Two steel cheeks hold a folding mast's foot. One pin design serves twice: as the mast's hinge and as the axle of its latch.

Measured from the middle between the cheeks, along the pin:
- Cheeks from 23.2 to 26.2 mm on each side, with reamed 8 mm holes.
- The mast's plastic bushes, 8 mm bore, turn on it through 42°; the latch turns through 14°.
- Worst load 450 N across the pin, shared between two places at least 17.5 mm from the middle.
- A cover's inner wall lies 29 mm from the middle on the hinge pin's axis, but it leans: 3.6 mm off the axis it comes as near as 28.4.
- As the hinge, the pin goes through the mast first, and a cheek is slid on from each side. As the axle, it goes in from one side with cheeks and latch in place. It must come out again for service.

Dry rooms; 4,000 a year.

Bending decides little here. Half the load, 225 N, acts 7.2 mm from the cheek's middle: 1.6 N m on an 8 mm pin is about 33 MPa. Free-cutting steel is ample, so the pin is turned from bar.

What matters is the running face. It is ground centreless to 7.96, which gives 0.04 of play in the reamed holes and a smooth surface for the bushes.

A head would force one direction of fitting, so both ends are alike: a groove of 6 mm diameter, 0.8 wide, takes a standard E-clip. Each groove starts 26.3 from the middle, 0.1 outside the cheek, so the clips hold the pin without clamping. The grooves lie outside the cheeks, where the pin isn't bent. The whole is 56.4 long, which leaves 1.1 mm of shoulder beyond each groove and, at the rim of the pin's end, 0.2 to the leaning cover. The clips let the pin shift by as much, so it may brush the cover, which only pushes it back. Ends have a 0.4 chamfer to find the holes; blackening is thin enough for the fit.

The model, in build123d:

```python
"""Cross pin."""

from build123d import *

UP = (Align.CENTER, Align.CENTER, Align.MIN)
STEEL = 3  # thickness of the cheeks
PIN_D, PIN_PLAY, PIN_HALF, PIN_GROOVE = 8, 0.04, 28.2, 6
CHEEK_Y = 23.2
PIN_GROOVE_Y, PIN_GROOVE_W = CHEEK_Y + STEEL + 0.1, 0.8


def make_washer(bore, outside, thick):
    with BuildPart() as washer:
        Cylinder(outside / 2, thick, align=UP)
        Hole(bore / 2)
    return washer.part


with BuildPart() as pin:
    Cylinder((PIN_D - PIN_PLAY) / 2, 2 * PIN_HALF)
    chamfer(pin.edges().filter_by(GeomType.CIRCLE), 0.4)
    with Locations((0, 0, PIN_GROOVE_Y), (0, 0, -PIN_GROOVE_Y - PIN_GROOVE_W)):
        add(make_washer(PIN_GROOVE, PIN_D + 2, PIN_GROOVE_W), mode=Mode.SUBTRACT)  # for DIN 6799 clips

result = pin.part
```
